A breaker's terminal clamps a wire of up to 16 mm² on top of a fixed tongue and a comb pin, 4 x 1.5 mm, underneath. This part surrounds the tongue and carries the M5 x 0.8 screw, which draws it upward. At 2 N m the screw pulls about 2,000 N.

Heights are from the tongue's underside, in mm.

- Tongue: 6.8 wide, 1 thick.
- Pressure plate on the screw's end: 7.8 wide, 8 long, 1 thick. It must rise until 6.5 is open above the tongue.
- Comb pin: needs 1.6 open below the tongue.
- Case: floor at −3.1, side guides 11.8 apart, end walls 8.6 apart.
- Screw: with the terminal shut empty, the plate lies on the tongue and the underside of the screw's head is at 13.7. The 0.8 below the head has no thread.

The part slides freely up and down. Indoor boards; 4,000,000 a year.

The screw's 2,000 N needs enough thread. One 1.5 mm wall holds under two turns of M5, so the strip is wrapped double at the roof and tapped through both laps, for over three.

The strip is 8 mm wide and folded on a multi-slide. The inside is 8.4 mm wide and 10.3 mm high, which holds comb space, tongue, wire space and plate. The inside corners are R0.8. At R1.5, one thickness, the floor's flat would be 5.4 mm and the 6.8 mm tongue would ride on the corners.

Drawn up onto the bare tongue, the roof stops 0.35 mm under the screw's head. A 5.5 mm countersink takes the screw's plain neck there, so the terminal also shuts on thin wire.

The side walls see 2,000 / (2 × 8 × 1.5) = 83 MPa. Bending of floor and roof is higher and still has to be tested. The steel is case hardened for thread and floor, then zinc plated.

The model, in CadQuery:

```python
"""Terminal cage: X across the tongue, Y up from the cage's own underside, which at rest lies 3.1 below the tongue's.
TONGUE_V, PAD_V and COMB_V are the heights of the tongue's middle, top and underside above the breaker's foot."""

import cadquery as cq

TONGUE_V = 24
TONGUE_T = 1
CAGE_T, CAGE_L, CAGE_W, CAGE_R, CAGE_LIFT, OPENING = 1.5, 8, 8.4, 0.8, 1.6, 6.5
TONGUE_W = CAGE_W - 2 * CAGE_R
CAGE_SINK = 5.5  # countersink that takes the screw's plain neck when the terminal is shut on a thin wire
CORNER = 0.2  # the pressure plate seats in the cage's corner, this far from the roof
PAD_T = 1
SCREW_D = 5
PAD_V, COMB_V = TONGUE_V + TONGUE_T / 2, TONGUE_V - TONGUE_T / 2
CAGE_FOOT = COMB_V - CAGE_LIFT - CAGE_T
CAGE_SIDE, CAGE_ROOF = (CAGE_W + CAGE_T) / 2, PAD_V + PAD_T + OPENING + CORNER + CAGE_T / 2 - CAGE_FOOT
CAGE_LAP = CAGE_ROOF + CAGE_T + 0.05
CAGE = [(-TONGUE_W / 2, CAGE_ROOF), (CAGE_SIDE, CAGE_ROOF), (CAGE_SIDE, CAGE_T / 2), (-CAGE_SIDE, CAGE_T / 2),
        (-CAGE_SIDE, CAGE_LAP), (CAGE_SIDE, CAGE_LAP)]

middle = cq.Wire.makePolygon([cq.Vector(x, y, 0) for x, y in CAGE]).fillet(CAGE_R + CAGE_T / 2)

cage = (
    cq.Workplane("YZ", origin=(*CAGE[0], 0))
    .rect(CAGE_T, CAGE_L)
    .sweep(middle)
    .copyWorkplane(cq.Workplane("ZX", origin=(0, CAGE_LAP + CAGE_T / 2, 0)))
    .pushPoints([(0, 0)])
    .cskHole(SCREW_D, CAGE_SINK, 90, depth=3 * CAGE_T)  # M5 through both laps
)

result = cage
```
